Design the body that joins a vacuum nose to a robot's tool face.

Datum: the tool face and its axis, with the locating pin at 0° and angles running anticlockwise as seen from the robot. The face is Ø63 aluminium with a centring recess Ø31.5, 6.2 mm deep, four M6 threads 8 mm deep on Ø50 at 45° and every 90° on, and a Ø6 pin on Ø50 that stands out 2.8 mm. The screws are drawn tight to 4 kN each and must stay tight for months.

The nose enters from the far end, whose mouth lies 93 mm from the face. Its spigot goes 14 mm in and is Ø63.7 at the mouth, Ø63.4 at its tip. Three M3 screws hold it, 85 mm from the face, at 42°, 162° and 282°. The cup, 155 mm from the face, lets go at 24 N. Expect knocks and frequent tool changes. 3,000 a year.

Strength hardly matters here: 24 N sideways at 155 mm is 3.7 N m, and a 2.5 mm wall at this diameter sees about 0.5 MPa. So I mould a plain cup in ABS, with 0.6° of draft that widens it toward the open mouth. The core then leaves the way the nose comes in.

What would fail is plastic under the M6 heads, since it creeps and the screws go slack. The end wall is 4 mm thick with four Ø8 holes for flanged brass sleeves, which carry the clamping force to the robot's face. The screws go in through the open end.

A ring 3 mm high and Ø31.2 centres the body in the recess, and a blind hole Ø6.3 × 3 clears the pin. The three Ø3.4 nose holes are drilled in a jig, so the mould needs no slides for them. A shallow groove runs down the outside at 21°.

The model, in CadQuery:

```python
"""Tool body. The robot's face is at z = 0 with the robot above it; the body runs down to its mouth at z = -93."""

import math
import cadquery as cq

CLEARANCE = {2.5: 2.9, 3: 3.4, 4: 4.5, 6: 6.6}


def circle(diameter, angles):
    """Points on a bolt circle."""
    return [(diameter / 2 * math.cos(math.radians(a)), diameter / 2 * math.sin(math.radians(a))) for a in angles]


def spread(count, start=0):
    return [start + 360 * k / count for k in range(count)]


FLANGE_CIRCLE = 50
FLANGE_RECESS = 31.5
FLANGE_PIN = 6
FLANGE_THREADS, FLANGE_PIN_AT = circle(FLANGE_CIRCLE, spread(4, 45)), circle(FLANGE_CIRCLE, [0])
TOOL_D = 68
TOOL_LENGTH = 93
TOOL_SLEEVE = 8
TOOL_PIN = 2.8
TOOL_WALL, TOOL_LID, TOOL_DRAFT = 2.5, 4, math.tan(math.radians(0.6))
TOOL_SCREW_Z, TOOL_SCREW_ANGLES = 8 - TOOL_LENGTH, spread(3, 42)
TOOL_SEAM, TOOL_SEAM_ANGLE = 0.5, 21  # depth of the groove along the body


def turned(points):
    """A solid turned about z, from corners (radius, z)."""
    return cq.Workplane("XZ").polyline(points).close().revolve(360, (0, 0), (0, 1))


def tool_wall(z, inset=0):
    return (TOOL_D / 2 - inset - (z + TOOL_LENGTH / 2) * TOOL_DRAFT, z)


def tool_body_skin():
    pilot = FLANGE_RECESS / 2 - 0.15
    skin = turned([(0, 0), tool_wall(0), tool_wall(-TOOL_LENGTH), (0, -TOOL_LENGTH)]).edges(">Z").fillet(2)
    skin = skin.union(turned([(pilot - 2, 0), (pilot - 1.9, 3), (pilot - 0.8, 3), (pilot, 2.2), (pilot, 0)]))
    skin = (
        skin.copyWorkplane(cq.Workplane("XY"))
        .pushPoints(FLANGE_PIN_AT)
        .circle((FLANGE_PIN + 0.3) / 2)
        .cutBlind(-TOOL_PIN - 0.2)
    )
    r_mouth = tool_wall(-TOOL_LENGTH, TOOL_SEAM / 2)[0] + 1
    r_top = tool_wall(0, TOOL_SEAM)[0] + 1
    seam = (
        cq.Workplane("XY", origin=(0, 0, -TOOL_LENGTH))
        .center(r_mouth, 0)
        .polygon(6, 2)
        .workplane(offset=TOOL_LENGTH)
        .center(r_top - r_mouth, 0)
        .polygon(6, 2)
        .loft()
        .rotate((0, 0, 0), (0, 0, 1), TOOL_SEAM_ANGLE)
    )
    return skin.cut(seam)


def tool_body_room():
    return turned([
        (0, -TOOL_LENGTH),
        tool_wall(-TOOL_LENGTH, TOOL_WALL - 0.6),
        tool_wall(0.6 - TOOL_LENGTH, TOOL_WALL),
        tool_wall(-TOOL_LID, TOOL_WALL),
        (0, -TOOL_LID),
    ]).edges(">Z").fillet(0.5)


body = (
    tool_body_skin()
    .cut(tool_body_room())
    .copyWorkplane(cq.Workplane("XY"))
    .pushPoints(FLANGE_THREADS)
    .circle(TOOL_SLEEVE / 2)
    .cutBlind(-TOOL_LID)
)

screw_hole = (
    cq.Workplane("YZ", origin=(TOOL_D / 4, 0, TOOL_SCREW_Z))
    .circle(CLEARANCE[3] / 2)
    .extrude(TOOL_D - TOOL_D / 4)
)
for angle in TOOL_SCREW_ANGLES:
    body = body.cut(screw_hole.rotate((0, 0, 0), (0, 0, 1), angle))

result = body
```
